- **Job:** a foot on the landing gear of a 72 kg spraying drone. It takes the touch of the ground and keeps the leg tube off stones.
- **Mates with:** a level aluminium tube, 25 mm outside. The tube is straight for about 41 mm here, then bends up with a 50 mm radius on one side and 75 mm on the other.
- **Fitting:** it goes on from the tube's open end and must pass the 75 mm bend. It must stay put without tools or hardware.
- **Load:** 176 N standing; about 700 N if the craft lands on one foot.
- **Environment:** mud, sun, fertiliser and pesticide.
- **Quantity:** 2,000 a year.

Passing a bend and then gripping a plain tube calls for a stretchy ring, so the foot is moulded in EPDM, which stands sun and water-based chemicals.

The bore is 24.6 mm on a 25 mm tube. The 0.4 mm stretch holds it without glue or a clip. It is 44 mm long, slightly more than the straight run, and the rubber follows the tube where it begins to bend.

The outside is 52 mm across, which puts 13.7 mm of rubber under the tube. With the whole craft on one foot, the mean pressure is 700 / (25 × 44) = 0.64 MPa.

The ends taper to 36 mm across, which leaves a square shoulder of (36 - 25) / 2 = 5.5 mm round the tube. Stubble can still catch on that, but a snagged foot would have to climb a bend to move away. The shape is round and the same from both ends, so it can go on either way and turn on the tube. Two shallow grooves flank the middle band.

The model, in OpenSCAD:

```openscad
// Foot.

$fn = 192;

LEG_D = 25;
FOOT_R = 26;
FOOT_L = 44;
FOOT_BORE = LEG_D - 0.4;

function unit(v) = v / norm(v);

// The arc that rounds corner p between its neighbours a and b, anticlockwise.
function rounded(a, p, b, radius, steps = 16) =
    let (
        u = unit(a - p),
        v = unit(b - p),
        half_angle = acos(u * v) / 2,
        centre = p + unit(u + v) * radius / sin(half_angle),
        start = p + u * radius / tan(half_angle) - centre,
        from = atan2(start[1], start[0]),
        sweep = 180 - 2 * half_angle
    )
    [for (i = [0 : steps])
        let (t = from + sweep * i / steps)
        centre + radius * [cos(t), sin(t)]];

// An outline from its half above the x axis.
function both_halves(half) = concat(
    half,
    [for (i = [len(half) - 1 : -1 : 0]) [half[i][0], -half[i][1]]]
);

// A solid of revolution from (radius, z) corners.
module turned(profile) {
    rotate_extrude() polygon(profile);
}

end = FOOT_L / 2;
r = FOOT_R;

turned(both_halves(concat(
    [[r, 5], [r - 2, 6], [r - 2, 8], [r - 0.5, 9]],
    rounded([r - 0.5, 9], [r - 2, end - 5], [r - 8, end], 4),
    [[r - 8, end], [FOOT_BORE / 2, end]]
)));
```
